A tabletop hand-worked excavator arm stands on a tower of two upright side plates. Design the side plate. Datum: middle of its lower edge, on top of the base; x forward, heights up.

- Boom pin, 2.0 mm, at x 0, height 110. It turns freely.
- Cylinder pin, 2.0 mm, at x 7, height 39. It turns freely.
- Base: 3 mm thick, with a through slot 19.9 × 2.9 mm centred under the datum. It ends 41 mm behind and 94 mm ahead.
- A level cross plate between the two sides ends in a tongue 10 × 3 mm, centred at x 0, height 13.
- Worst load on one plate: the arm pulls down with 8.2 N, 125 mm ahead of the datum. The cylinder presses its pin with 18 N.
- Pupils assemble it by hand without glue and take it apart again. Used indoors.
- 40,000 a year.

The plate must stay upright in a thin base while the arm tries to tip it forward. I cut it by laser from 3 mm plywood, which suits the 2.9 mm slot as a press fit.

The foot is 35 mm wide, so the load tips it about an edge 17.5 mm ahead: 8.2 × (125 − 17.5) = 0.88 N m. A tenon 20 mm wide and 3 mm deep holds about 1.4 N m by friction, taking 2 MPa of squeeze and a friction of 0.3. Its corners have 0.5 mm chamfers to start it.

Above the foot the plate tapers to 20 mm at a height of 120 mm, which leaves about 9 mm of wood over the boom pin's hole. The top corners are R5. Both pin holes are 2.2 mm, so the pins turn freely. The cross plate's slot is 9.9 × 2.9 mm, 0.1 mm under its tongue both ways, and grips without glue.

CAD program (OpenSCAD, mm):

```openscad
// Tower plate, drawn lying flat: x forward, heights along y from the lower edge, thickness along z.

$fn = 96;

SHEET = 3;  // as each batch measures: mortise widths and tenon lengths follow it; pin holes and the kerf offset don't
GRIP = 0.1;  // a mortise is this much smaller than its tenon, both ways
MORTISE_W = SHEET - GRIP;
TENON_LEAD_IN = 0.5;
WIDE_TENON = 10;
PIN_HOLE = 2.2;
TOWER_H = 120;
TOWER_FOOT_W = 35;
TOWER_TOP_W = 20;
TOWER_TOP_R = 5;
TOWER_TENON = 20;  // one a plate; at 2 MPa and a friction of 0.3 the two plates hold 2.8 N m about the tower's front edge, where the worst load on both gives 1.8
BOOM_PIN_H = 110;
LIFT_PIN_X = 7;
LIFT_PIN_H = 39;
CROSS_PLATE_H = 13;
eps = 0.01;

module mortise(tenon) {
    square([tenon - GRIP, MORTISE_W], center = true);
}

module pin_hole() {
    circle(d = PIN_HOLE);
}

// Rounded at the top, with sharp corners at the foot
module tower() {
    hull() {
        offset(r = TOWER_TOP_R)
            offset(delta = -TOWER_TOP_R)
                polygon([
                    [-TOWER_FOOT_W / 2, 0],
                    [TOWER_FOOT_W / 2, 0],
                    [TOWER_TOP_W / 2, TOWER_H],
                    [-TOWER_TOP_W / 2, TOWER_H]
                ]);
        polygon([
            [-TOWER_FOOT_W / 2, 0],
            [TOWER_FOOT_W / 2, 0],
            [0, TOWER_H / 2]
        ]);
    }
}

module tower_tenon() {
    polygon([
        [-TOWER_TENON / 2 + TENON_LEAD_IN, -SHEET],
        [TOWER_TENON / 2 - TENON_LEAD_IN, -SHEET],
        [TOWER_TENON / 2, -SHEET + TENON_LEAD_IN],
        [TOWER_TENON / 2, eps],
        [-TOWER_TENON / 2, eps],
        [-TOWER_TENON / 2, -SHEET + TENON_LEAD_IN]
    ]);
}

linear_extrude(height = SHEET)
    difference() {
        union() {
            tower();
            tower_tenon();
        }
        translate([0, CROSS_PLATE_H])
            mortise(WIDE_TENON);
        for (p = [[0, BOOM_PIN_H], [LIFT_PIN_X, LIFT_PIN_H]])
            translate(p)
                pin_hole();
    }
```
